Two folding blades of a drone's propeller are held between a lower hub and an upper cheek. Design the upper cheek. Datum: the rotor's axis, blades along x.

- Each blade turns on a shoulder bolt of 8 mm at x ±42 mm. The shoulder passes through this part and ends in a seat in the hub.
- The hub's centre block, 29 mm along x and 46 mm across, carries the part 11.5 mm above the blades' lower seats.
- Four M4 screws pass through into the motor, at x ±8 and y ±15 mm.
- At 3,700 rpm each blade pulls outwards with 3.9 kN, of which just over half, 2.1 kN, comes to this part.
- The bolts must have no noticeable play.
- It flies in rain. 360 a year.

The blades' pull runs in the plane of the part, from one bolt to the other, so a flat plate is the right form. It is laser cut from 4 mm 7075-T6, then drilled, tumbled and anodised.

The bolt holes are reamed to 8.03 mm, because the shoulders must fit closely. Bearing pressure there is 2,100 N / (8 x 4) = 66 MPa. The plate is about 24 mm wide at each bolt, so the section beside the hole has 65 mm² and carries 32 MPa. Beyond the hole 9 mm of metal remains.

The outline is a stretched octagon: 46 mm wide over the centre block, where the screws are, and narrowing to the ends, 110 mm apart. That leaves out metal that the pull doesn't use. All corners have a 9 mm radius. The four screw holes have a plain 4.5 mm clearance.

CAD program (build123d, mm):

```python
"""Hub top plate."""

from build123d import *

CLEAR = {3: 3.4, 4: 4.5, 5: 5.5, 6: 6.6}
HUB_SCREWS = (16, 30)
HUB_BLOCK = (29, 46)
TOP_PLATE_T = 4
BLADE_PIVOT = 42
PIVOT_HOLE = 8.03


def four(width, depth, z=0):
    return [Pos(x * width / 2, y * depth / 2, z) for x in (-1, 1) for y in (-1, 1)]


def ring(count, r, z=0, start=0):
    return [Rot(0, 0, start + 360 * k / count) * Pos(r, 0, z) for k in range(count)]


PIVOTS = ring(2, BLADE_PIVOT)


def holes(places, d, depth=None):
    with Locations(*places):
        Hole(d / 2, depth)


def hub_plan():
    with BuildSketch() as plan:
        Polygon((-BLADE_PIVOT - 13, -7), (-HUB_BLOCK[0] / 2, -HUB_BLOCK[1] / 2), (HUB_BLOCK[0] / 2, -HUB_BLOCK[1] / 2), (BLADE_PIVOT + 13, -7), (BLADE_PIVOT + 13, 7),
                (HUB_BLOCK[0] / 2, HUB_BLOCK[1] / 2), (-HUB_BLOCK[0] / 2, HUB_BLOCK[1] / 2), (-BLADE_PIVOT - 13, 7), align=None)
        fillet(plan.vertices(), 9)
    return plan.sketch


with BuildPart() as part:
    extrude(hub_plan(), TOP_PLATE_T)
    holes(four(*HUB_SCREWS), CLEAR[4])
    holes(PIVOTS, PIVOT_HOLE)

result = part.part
```
